A hand-turned screw holds each folding arm of our drone shut, 200 a year. It goes through a lug on the arm into the fixed hinge socket. Datum: the lug's outer face, z outward. The lug is 14 mm thick. Its outer 4.5 mm are threaded M6, and the 9.5 mm behind are bored 6.6. The socket's M6 thread begins at z -14 and is 10.5 mm deep. On the lug's face lie a 1.6 mm washer with a 6.4 bore and four disc springs, 7.2 bore and 14 outside, 3.5 mm high when fitted, which give 0.8 kN. A 36 mm knob with an 8 mm bore must be fixed on; its bore runs from z 6.6 to 12. The crew applies 1.3 N m, outdoors. Undone, the screw must stay with the arm.

Staying with the arm settles the shape. The M6 thread is only 9 mm long, and behind it the shank drops to 4.6 mm, which turns freely inside the lug's thread. After 9.5 turns the thread has left the socket and sits in the lug's 9.5 mm chamber, where the lug's own thread holds it back.

I turn it from 303 stainless bar, for weather and easy cutting. The waist is the weakest section: 0.8 kN over 16.6 mm² is 48 MPa, and 1.3 N m adds 68 MPa of shear at most. From the waist a 45° cone leads up to a 7 mm guide, so the springs centre themselves as they slide on. A 10 mm collar, 1.5 thick, presses on them and gives the knob its seat. Beyond it, an 8.08 mm knurl takes the knob as a press fit. That end is turned second, in soft jaws.

The model, in CadQuery:

```python
"""Lock screw. Captive: its waist turns freely in the lug's thread. A cone gathers the disc springs onto their guide, and the knob is pressed onto its knurl. z = 0 is the lug's face."""

import cadquery as cq

LUG_L = 14
LOCK_D = 6
LOCK_THREAD = 9
LOCK_WAIST = 4.6
LOCK_WASHER = 1.6
DISC_FITTED = 0.875
DISCS = 4
DISC_GUIDE = 7
LOCK_COLLAR = (10, 1.5)
KNOB_Z = (0.8, 12)
KNOB_BORE = 8
KNURL = 0.08


def profile(points):
    """The half section (radius, z) of a round piece."""
    return cq.Workplane("XZ").polyline(points).close()


DISC_TOP = LOCK_WASHER + DISCS * DISC_FITTED
KNOB_SEAT, LOCK_TIP, LOCK_CONE = DISC_TOP + LOCK_COLLAR[1], -LUG_L - LOCK_THREAD, LOCK_WASHER - 0.4
LOCK_END = [(LOCK_D / 2 - 0.7, LOCK_TIP), (LOCK_D / 2, LOCK_TIP + 0.7)]
LOCK_NECK = [(LOCK_WAIST / 2, LOCK_CONE), (DISC_GUIDE / 2, LOCK_CONE + (DISC_GUIDE - LOCK_WAIST) / 2)]
LOCK_HEAD = [(DISC_GUIDE / 2, DISC_TOP), (LOCK_COLLAR[0] / 2, DISC_TOP), (LOCK_COLLAR[0] / 2, KNOB_SEAT)]

knurl = (KNOB_BORE + KNURL) / 2
screw = profile([(0, LOCK_TIP), *LOCK_END, (LOCK_D / 2, -LUG_L), (LOCK_WAIST / 2, -LUG_L), *LOCK_NECK, *LOCK_HEAD, (knurl, KNOB_SEAT), (knurl, KNOB_Z[1]), (0, KNOB_Z[1])]).revolve(360, (0, 0, 0), (0, 1, 0))

result = screw
```
